- Pivot for a swinging stop: three carry a tall bar on upright axes, one carries a crate stop on a level axis.
- Two fixed lugs, each 10 mm thick with a 16 mm reamed hole, stand 73 mm apart. Zero is the outer face of the first lug; the second ends at 93 mm.
- Between them turns a 70 mm boss with a flanged 16 mm polymer bush at each end, 12 mm long including its flange, which stands out 1 mm.
- Worst load: 754 N from an air cylinder, possibly all at one end.
- Swings up to 90°, about a million times a year at the crate stop.
- Must stay in place on either axis, yet come out for a bush change without damage.
- Daily hosing. 120 a year.

The lugs set the length and the bushes the diameter; what remains is how to keep the pin in. A 24 mm head, 8 mm thick, rests on the first lug. Beyond the second, a groove 12 mm in diameter and 1.35 mm wide takes a standard snap-on clip. An upright pin hangs by its head, and a level one is held by the clip. The clip pulls off for service.

The groove begins 93.5 mm under the head, which leaves 0.5 mm of end play over the lugs. A further 4 mm of full diameter behind it, before the tip's chamfer, supports the clip.

The shank is 15.94 mm, so it slides into the reamed holes. With all 754 N at one bush, about 11.5 mm from the middle of its lug, bending is at most 8.7 N m over 398 mm³, or 22 MPa.

The pin is turned from 304 bar, with 1 mm chamfers on head and tip. The tip's chamfer leads it through the bushes.

The part in build123d (millimetres):

```python
"""Hinge pin. z = 0 is the outer face of the first lug; the head lies above it, and the shank runs toward -z."""

import functools
from build123d import *

PIN_D, PIN_PLAY, PIN_HEAD_D, PIN_HEAD_H, PIN_TIP = 16, 0.06, 24, 8, 5
CLIP_GROOVE = (12, 1.35)
HINGE_BOSS_L = 70
LUG_T = 10
LUG_GAP = HINGE_BOSS_L + 3
HINGE_GRIP = LUG_GAP + 2 * LUG_T + 0.5
UP = (Align.CENTER, Align.CENTER, Align.MIN)
DOWN = (Align.CENTER, Align.CENTER, Align.MAX)


@functools.cache
def ring(d, bore, length, edge=0.5):
    """A ring on z = 0, with all four edges chamfered unless edge is 0."""
    with BuildPart() as part:
        Cylinder(d / 2, length, align=UP)
        Cylinder(bore / 2, length, align=UP, mode=Mode.SUBTRACT)
        if edge:
            chamfer(part.edges().filter_by(GeomType.CIRCLE), edge)
    return part.part


grip = HINGE_GRIP
groove = CLIP_GROOVE

with BuildPart() as pin:
    Cylinder(PIN_HEAD_D / 2, PIN_HEAD_H, align=UP)
    Cylinder((PIN_D - PIN_PLAY) / 2, grip + groove[1] + PIN_TIP, align=DOWN)
    rims = pin.edges().filter_by(GeomType.CIRCLE).sort_by(Axis.Z)
    chamfer([rims[0], rims[-1]], 1)
    if groove[1]:
        with Locations((0, 0, -grip - groove[1])):
            add(ring(PIN_D, *groove, 0), mode=Mode.SUBTRACT)

result = pin.part
```
